A robot's cable harness rises through a fixed steel tube in the middle of its turning axis. It twists there with every move and must not chafe on the tube.

Heights are from the tube's top end.
- Tube: 80 mm bore, 90 mm outside, open for at least 190 mm below its top end.
- Harness: a bundle of 42 mm, twisting up to 180° each way. It leaves upward, slightly to one side, so it rubs most at the mouth.
- The turning casting round the tube has a 96 mm bore, which the liner must not touch.
- The liner must stay put in the tube without screws and must not slip down.
- Dry surroundings with some dust.
- One per robot, 1,000 a year.

Cables that slide and twist need a smooth, soft surface with no sharp edge. Acetal gives that and turns cleanly from bar.

Two 75x3 O-rings hold the liner in the 80 mm bore, because a light press does not hold in the cold. Per metre and kelvin acetal shrinks by about 0.11 mm and steel by 0.012 mm, so on 80 mm a press of 0.09 mm is gone after 11 K of cooling, and sooner once the acetal has crept. The harness can then turn and lift the liner. The O-rings lie in grooves 4 mm wide and 75.2 mm across, where the bore squeezes them by 0.6 mm. Cooling by 40 K takes less than 0.2 mm of that, so they grip the bore warm or cold. The body is 79.7 mm across and can warm by 38 K before it fills the bore. A collar of 92 mm rests on the tube's end, stops the liner from slipping down and covers the steel rim. It leaves 2 mm a side in the turning 96 mm bore. The collar is 8 mm high.

The 64 mm bore leaves 11 mm all round a centred 42 mm bundle, so the harness can shift as it twists. The wall is then 7.85 mm, and 5.6 mm under the grooves. The upper mouth is rounded to a 6 mm radius, because the harness leans on it. With a chamfer there, a harness that leaves only slightly to one side would lie on the corner between chamfer and bore, and twist on it. The lower mouth has a 2.5 mm chamfer; the same chamfer outside guides the liner into the tube.

The part in CadQuery (millimetres):

```python
"""Tube liner. z runs up from its lower end; the tube's top end is at z = 140."""

import cadquery as cq

BODY_D, GROOVE_D = 79.7, 75.2  # 75x3 O-rings in the grooves grip the tube's 80 bore
COLLAR_D, BORE_D = 92, 64
TUBE_END, LENGTH = 140, 148
LEAD = 2.5
MOUTH = 6  # the harness glides on it

body_r, groove_r, collar_r, bore_r = BODY_D / 2, GROOVE_D / 2, COLLAR_D / 2, BORE_D / 2

# A section (radius, height) revolved about z
section = [
    (bore_r + LEAD, 0),
    (body_r - LEAD, 0),
    (body_r, LEAD),
    (body_r, 12),
    (groove_r, 12),
    (groove_r, 16),
    (body_r, 16),
    (body_r, 124),
    (groove_r, 124),
    (groove_r, 128),
    (body_r, 128),
    (body_r, TUBE_END),
    (collar_r - LEAD, TUBE_END),
    (collar_r, TUBE_END + LEAD),
    (collar_r, LENGTH - LEAD),
    (collar_r - LEAD, LENGTH),
    (bore_r, LENGTH),
    (bore_r, LEAD),
]

result = (
    cq.Workplane("XZ")
    .polyline(section)
    .close()
    .revolve(360, (0, 0, 0), (0, 1, 0))
    # the bore's upper edge
    .faces(">Z")
    .edges(cq.selectors.RadiusNthSelector(0))
    .fillet(MOUTH)
)
```
